This plate closes the rear bearing's seat in a servo motor, carries the encoder and locates the rear cover; 400 are needed a year. Take the rear face of the bearing shield as z = 0, with y up: the 40 mm bearing's outer ring ends at z = -3.5 in a 40.01 mm seat, and a wave spring behind it needs a 2 mm gap to give 100 N, while a 10 mm shaft neck turns through the middle. The shield has M3 threads 57.5 mm out at 135° and 315°, M4 threads at (±44.1, ±34.5) and a 2.5 mm dowel at (-40.7, -40.7), and its rear face holds a 95 x 2 mm O-ring that seals against the plate; the cover has a 100 mm register 7 mm deep and must seal to IP65 yet come off for service. The encoder's feet take M3 screws at (±26, 0), a lead connector takes M3 at (±11.5, 37) over an 8 mm lead sleeve, and an M4 earth terminal needs bare metal, as do the joints through which the plate earths the shield and the cover. The body around it is a 121 mm square with notched corners and a top 54.5 mm above the axis.

Most working faces are round and share one axis, so the plate is turned from 6061-T6, then milled to the body's notched outline.

A 39.92 mm boss enters the bearing seat by 1.5 mm, which leaves the spring its 2 mm. The 16 mm bore clears the shaft neck by 3 mm all round. At the rear, a 99.92 mm spigot 6 mm long centres the cover. Its groove has a 97 mm root, so a 2 mm O-ring is squeezed to 1.5 mm.

The plate is 8 mm thick. Counterbores 3.5 mm deep sink the two M3 heads below the cover's joint and leave 4.5 mm under them. The M4 screws pass through 4.5 mm holes, and the dowel through a 2.7 mm one, since the spigots do the centring.

The greased O-ring still grips, so two slots 1.5 mm deep in the rear edge let a screwdriver lift the cover. Paint is masked from the earth terminal's seat and thread, and from both faces where the plate meets the shield and the cover, since the motor's body is earthed through them. The boss and the spigot with its groove are masked too: a coat 0.05 mm thick would add 0.1 mm to their diameters, which have only 0.09 and 0.08 mm of play.

The part in CadQuery (millimetres):

```python
"""Large encoder plate."""

import math
import cadquery as cq

CLEARANCE = {3: 3.4, 4: 4.5, 5: 5.5}
COUNTERBORE = {3: (6, 3.5), 4: (7.5, 4.5), 5: (9.5, 5.5)}  # across, deep
EDGE = 0.5  # chamfer
SEAM = 0.4  # chamfer on the edges of the outline
PLAY = 0.08  # off a spigot's diameter
NOTCH_R, FIN_TIP_R = 3.5, 0.8
SPIGOT_L = 6
CORD, GLAND_W, GLAND_H, GLAND_Z = 2, 2.7, 1.5, 1.5  # O-ring, its groove, and the groove's distance from the shoulder
DOWEL_D = 2.5
DOWEL_SLIP = DOWEL_D + 0.2
DOWEL_ANGLE = 225
SPRING_BOSS = 1.5
LEAD_HOLE_D = 8
PLATE_SCREW_ANGLES, EARTH_ANGLE = (135, 315), 240
PLATE_BORE = 16
PRY_W, PRY_IN, PRY_H, PRY_R = 8, 3.5, 1.5, 2.5  # two slots in which a screwdriver lifts the cover off its O-ring
ENCODER_SCREW_R = 26
SOCKET_SCREW_X = 11.5

# Outside
side = 121
plate_t = 8
field = 40.5  # half the width of a finned face
notch = 50.5  # where the 45 degree face meets the ledge; it clears the ISO 7089 washer of an M8 or M6 mounting screw
flat = 54.5  # the cover's top
bolt_r, bolt_angle = 56, 52

# Body
stator_d = 100
ring_bore = stator_d - 7
diagonal_r = 57.5
lead_r = 37

# Bearings and seal
rear_bearing_d = 40
rear_cord_d = stator_d - 2 * GLAND_H


def polar(r, angle):
    return r * math.cos(math.radians(angle)), r * math.sin(math.radians(angle))


def rectangle(w, h):
    return [(w / 2, h / 2), (-w / 2, h / 2), (-w / 2, -h / 2), (w / 2, -h / 2)]


# Hole patterns
across, up = polar(bolt_r, bolt_angle)
cover_screws = rectangle(2 * up, 2 * across)
plate_screws = [polar(diagonal_r, a) for a in PLATE_SCREW_ANGLES]
dowel = polar(diagonal_r, DOWEL_ANGLE)
earth = polar(lead_r, EARTH_ANGLE)
socket_screws = [(x, lead_r) for x in (-SOCKET_SCREW_X, SOCKET_SCREW_X)]
pry_slots = [((field + notch) / math.sqrt(2), 45), (side / 2, 270)]  # the face's distance from the axis, and its angle
ENCODER_SCREWS = [(ENCODER_SCREW_R, 0), (-ENCODER_SCREW_R, 0)]


def gland(root_d, z):
    """An O-ring groove in a spigot."""
    return (
        cq.Workplane("XY", origin=(0, 0, z))
        .circle(root_d / 2 + CORD)
        .circle(root_d / 2)
        .extrude(GLAND_W)
    )


def body_corners(half, top):
    """The notched square of the body: half wide, and top high above the axis."""
    a, c = field, notch
    right = [(a, -half), (a, -c), (c, -a), (half, -a),
             (half, a), (c, a), (a, c), (a, top)]
    return right + [(-x, y) for x, y in reversed(right)]


def at_fin_tip(edge):
    center = edge.Center()
    return max(abs(center.x), abs(center.y)) > notch + 1


def plate_boss():
    """It enters the rear bearing's seat and bears on the wave spring."""
    return (
        cq.Workplane("XY")
        .circle((rear_bearing_d - PLAY) / 2)
        .extrude(-SPRING_BOSS)
        .faces("<Z").edges().chamfer(0.3)
    )


def plate_spigot():
    return (
        cq.Workplane("XY", origin=(0, 0, plate_t))
        .circle((stator_d - PLAY) / 2)
        .extrude(SPIGOT_L)
        .faces(">Z").edges().chamfer(EDGE)
    )


def plate_bore():
    ring, end, bore = ring_bore / 2, plate_t + SPIGOT_L, PLATE_BORE / 2
    return (
        cq.Workplane("XZ")
        .polyline([
            (0, end), (ring + EDGE, end), (ring, end - EDGE), (ring, plate_t),
            (bore + 0.3, plate_t), (bore, plate_t - 0.3), (bore, -SPRING_BOSS), (0, -SPRING_BOSS),
        ])
        .close()
        .revolve(360, (0, 0), (0, 1))
    )


plate = cq.Workplane("XY").polyline(body_corners(side / 2, flat)).close().extrude(plate_t)
plate = plate.edges("|Z").filter(at_fin_tip).fillet(FIN_TIP_R)
plate = plate.edges("|Z").filter(lambda e: not at_fin_tip(e)).fillet(NOTCH_R)
plate = plate.faces("|Z").edges().chamfer(SEAM)

plate = (
    plate.union(plate_boss())
    .union(plate_spigot())
    .cut(plate_bore())
    .cut(gland(rear_cord_d, plate_t + GLAND_Z))
)

plate = (
    plate.copyWorkplane(cq.Workplane("XY", origin=(0, 0, plate_t)))
    .pushPoints(plate_screws).cboreHole(CLEARANCE[3], *COUNTERBORE[3])
    .pushPoints(cover_screws).hole(CLEARANCE[4])
    .pushPoints([dowel]).hole(DOWEL_SLIP)
    .pushPoints([(0, lead_r)]).hole(LEAD_HOLE_D)
    .pushPoints(ENCODER_SCREWS + socket_screws).hole(3)
    .pushPoints([earth]).hole(4)
)

for r, angle in pry_slots:
    slot = (
        cq.Workplane("XY")
        .box(2 * PRY_IN, PRY_W, PRY_H, centered=(True, True, False))
        .edges("|Z").fillet(PRY_R)
        .translate((r, 0, plate_t - PRY_H))
        .rotate((0, 0, 0), (0, 0, 1), angle)
    )
    plate = plate.cut(slot)

result = plate
```
